A gearmotor in a pool robot's dry box drives the track wheel outside through this gear, 4:1. Measured outward from the chassis wall, the shaft's fixed seal ends at -22.5 mm and the motor's 8 mm shaft itself at -5.5 mm, with a flat 7 mm across over its last 15 mm and an M3 thread in its end; a fixed bush with a 14.4 mm bore reaches from -4.6 to 4.4 mm; the wheel's acetal ring of 48 teeth, module 1.5, 20 degrees, lies from 16 to 24 mm, where the wheel's web begins, with its axis 45.95 mm away; the track's pull brings it 0.35 mm nearer, to 45.6 mm, through the play of the wheel's bush. It carries 0.5 N m at 96 rpm and 1 N m at peak, in sandy pool water. The yearly need is 40,000.

A ratio of 4:1 against 48 teeth means 12 teeth. So few would be undercut at 20 degrees, so the profile is shifted by 0.4 module, which also suits the centre distance under the track's pull: 1.5 x (30 + 0.4) = 45.6 mm. The tooth force is 0.5 / 0.009 = 56 N, twice that at peak. Glass-filled nylon carries it and runs against acetal as an unlike partner.

The shaft ends inside the wall and the wheel's ring lies outside, so gear and journal are one moulding 43 mm long. The journal, about 14 mm across, runs in the bush and supports the overhung teeth, so that less bending reaches the motor's shaft. A shoulder at 4.8 mm stands just outside the bush.

The teeth reach from 15 to 23 mm, 1 mm short of the wheel's web. The D-shaped bore grips 14 mm of the flat, behind a short lead-in. An M3 screw, reached through a 9.6 mm well from outside, clamps a 2.5 mm web to the shaft's end.

The model, in CadQuery:

```python
"""Drive pinion. ."""

from math import acos, cos, degrees, radians, sin, tan
import cadquery as cq

WALL = 2.5
FINE_DRAFT = 0.5
WALL_X = 145
MODULE, PRESSURE_ANGLE, BACKLASH, FACE_WIDTH = 1.5, 20, 0.3, 8
PINION_TEETH = 12
PINION_SHIFT = 0.4
BRUSH_GEAR_Z = 4.8
PINION_Z = 15
JOURNAL_D = 14
SEAT_X = 119.5
SEAT_DEPTH = 8
MOTOR_WALL = 4
CAP_T = 3
SHAFT_D = 8
SHAFT_FLAT = 7
DRIVE_SHAFT = 32
MOTOR_X = SEAT_X - SEAT_DEPTH - MOTOR_WALL


def lean(height, angle=FINE_DRAFT):
    return abs(height) * tan(radians(angle))


def polar(r, angle):
    return r * cos(radians(angle)), r * sin(radians(angle))


def d_section(z, play=0):
    """The motors' 8 mm shaft with its flat."""
    r, flat = SHAFT_D / 2 + play, SHAFT_FLAT - SHAFT_D / 2 + play
    y = (r**2 - flat**2) ** 0.5
    return (
        cq.Workplane("XY", origin=(0, 0, z))
        .moveTo(flat, -y)
        .lineTo(flat, y)
        .threePointArc((-r, 0), (flat, -y))
        .close()
    )


def gear(z, teeth, shift=0, thin=0):
    """Involute spur gear with a tooth on +x; thin comes off all round."""
    pitch = MODULE * teeth / 2
    base = pitch * cos(radians(PRESSURE_ANGLE))
    root = pitch + MODULE * (shift - 1.25) - thin
    tip = pitch + MODULE * (1 + shift * 0.75) - thin

    def involute(r):
        return degrees(tan(acos(base / r)) - acos(base / r))

    half = 90 / teeth + degrees((shift * MODULE * tan(radians(PRESSURE_ANGLE)) - BACKLASH / 4 - thin * 1.2) / pitch) + involute(pitch)
    flank = [(r, half - involute(r)) for r in (base + (tip - base) * (k / 4) ** 1.5 for k in range(5))]
    foot, step = flank[0][1], 360 / teeth

    profile = cq.Workplane("XY", origin=(0, 0, z)).moveTo(*polar(root, -foot))
    for k in range(teeth):
        a = k * step
        rising = [polar(r, a - w) for r, w in flank]
        falling = [polar(r, a + w) for r, w in reversed(flank)]
        profile = (
            profile.lineTo(*rising[0])
            .spline(rising[1:], includeCurrent=True)
            .threePointArc(polar(tip, a), falling[0])
            .spline(falling[1:], includeCurrent=True)
            .lineTo(*polar(root, a + foot))
            .threePointArc(polar(root, a + step / 2), polar(root, a + step - foot))
        )
    return profile.close()


def turn(*points):
    """Revolves a profile of (radius, height)."""
    return cq.Workplane("XZ").polyline(points).close().revolve(360, (0, 0), (0, 1))


def post(d, start, end, draft=FINE_DRAFT):
    """A boss, pin or cored hole, d across at start."""
    return turn((0, start), (d / 2, start), (d / 2 - lean(end - start, draft), end), (0, end))


def drafted_teeth(teeth, shift, start, end):
    """A gear that is full at end, and thinner by the draft at start."""
    sections = [gear(start, teeth, shift, lean(end - start)).val(), gear(end, teeth, shift).val()]
    return cq.Workplane(obj=cq.Solid.makeLoft(sections, True))


start, shaft_end, top = SEAT_X + CAP_T + 2.5 - WALL_X, MOTOR_X + DRIVE_SHAFT - WALL_X, PINION_Z + FACE_WIDTH

journal = turn(
    (0, start),
    (JOURNAL_D / 2 - 0.7, start),
    (JOURNAL_D / 2 - 0.2, start + 0.5),
    (JOURNAL_D / 2 + 0.05, BRUSH_GEAR_Z),
    (JOURNAL_D / 2 + 0.55, BRUSH_GEAR_Z),
    (JOURNAL_D / 2 + 0.63, PINION_Z),
    (0, PINION_Z),
)
shaft_bore = d_section(start, 0.14).extrude(shaft_end - start, taper=FINE_DRAFT)
lead_in = turn((0, start), (SHAFT_D / 2 + 0.5, start), (SHAFT_D / 2, start + 0.5), (0, start + 0.5))
screw_hole = cq.Workplane("XY", origin=(0, 0, shaft_end - 1)).circle(3.3 / 2).extrude(4)

result = (
    drafted_teeth(PINION_TEETH, PINION_SHIFT, PINION_Z, top)
    .union(journal)
    .cut(shaft_bore)
    .cut(lead_in)
    .cut(post(9.6, top, shaft_end + WALL))
    .cut(screw_hole)
)
```
